- Carries the pivot of a drive wheel's suspension arm under a mobile robot's chassis.
- Datum: middle of the pivot axis; x along the axis, y rearward, z up.
- Arm: 34 mm wide over its bush flanges, turning ±3.6° on a 12 mm pin. Its underside is at z −12, and nothing should hang lower.
- The arm's nose, 32 mm wide, fills the space ahead of y −8 up to z 27. A wider plate lies on top of it.
- Chassis: a 3 mm steel tray with its underside at z 27 and 6.6 mm holes at x ±10, y 6 and 54. A 30 mm wide tube lies on the tray, centred on y 30.
- Load: 300 N upward at rest, 900 N over a floor step, 170 N fore and aft. It comes from the wheel, 50 mm to one side of the arm's middle, and from a castor under the nose's plate, 36 mm to the same side.
- Dusty factory floor. 200 needed a year.

The arm has to be held on both sides, yet its nose rises just ahead of the pivot, where a plain fork would have its foot. So the foot starts at y 0 and runs back to y 60, and the cheeks reach forward from it to y −12. Ahead of y 0 the cheeks stop at z 16, which leaves 11 mm under the plate on the nose.

I mill it from a block of 6061-T6. The slot is 34.4 mm wide, giving the flanges 0.4 mm of play. The 8 mm cheeks are reamed in line for the pin. The load tips the arm sideways, so the cheeks, 42.4 mm apart between their middles, don't share it evenly. With all 900 N at the wheel, the cheek on that side takes 900 × (50 + 21.2) / 42.4 = 1511 N upward, and the other is pulled down with 611 N. The highest bearing pressure is 1511 / (12 × 8) = 15.7 MPa, far below the alloy's yield of about 275 MPa.

The foot is 10 mm thick and tapped M6, so screws go in from above, on either side of the tube, and need no nuts beside the arm. A small lead-in at the slot's mouth and at one end of the pin bore helps assembly.

The model, in CadQuery:

```python
"""Clevis. Its cheeks reach forward of its foot, round the pivot."""

import cadquery as cq

SIDES = (1, -1)
LEAD_IN = 0.5


def grid(x, y, about=(0, 0)):
    """Four points, x and y to each side of a centre."""
    return [(about[0] + i * x, about[1] + j * y) for j in (-1, 1) for i in SIDES]


TRAY_Z = 85
BOLT_Y = 110
WHEEL_D = 140
AXLE_Z = WHEEL_D / 2
ARM_W = 32
ARM_R = 12
ARM_AXLE = 140
PIVOT_Z = AXLE_Z - ARM_R
PIVOT_D = 12
BUSH_FLANGE = 1
CLEVIS_GAP, CHEEK, CLEVIS_L, CLEVIS_BASE = ARM_W + 2 * BUSH_FLANGE + 0.4, 8, 60, 10
CLEVIS_W, CLEVIS_Y = CLEVIS_GAP + 2 * CHEEK, ARM_AXLE - BOLT_Y  # its foot lies under the cross member
CLEVIS_SCREWS = grid(10, 24, (0, CLEVIS_Y))

CLEVIS_FRONT, CLEVIS_BACK, CLEVIS_STEP = -ARM_R, CLEVIS_Y + CLEVIS_L / 2, CLEVIS_BASE + 1

top = TRAY_Z - PIVOT_Z

gap = (
    cq.Workplane("XY", origin=(0, CLEVIS_Y, top - CLEVIS_BASE))
    .rect(CLEVIS_GAP, 2 * CLEVIS_L)
    .extrude(-(top + ARM_R))
)
# room for the arm's nose
nose = (
    cq.Workplane("XY", origin=(0, CLEVIS_Y - CLEVIS_L, top))
    .rect(CLEVIS_W, CLEVIS_L)
    .extrude(-CLEVIS_STEP)
)

clevis = (
    cq.Workplane("XY", origin=(0, (CLEVIS_FRONT + CLEVIS_BACK) / 2, top))
    .rect(CLEVIS_W, CLEVIS_BACK - CLEVIS_FRONT)
    .extrude(-(top + ARM_R))
    .edges("|Z")
    .fillet(2)
    .faces(">Z")
    .workplane(origin=(0, 0, top))
    .pushPoints(CLEVIS_SCREWS)
    .hole(6)
    .cut(gap)
    .cut(nose)
)
clevis = (
    clevis.faces("<Z")
    .edges("|Y")
    .filter(lambda e: abs(e.Center().x) < CLEVIS_GAP / 2 + 1)
    .chamfer(LEAD_IN)
)
clevis = (
    clevis.faces(">X")
    .workplane(origin=(CLEVIS_W / 2, 0, 0))
    .cskHole(PIVOT_D, PIVOT_D + 2 * LEAD_IN, 90)
)

result = clevis
```
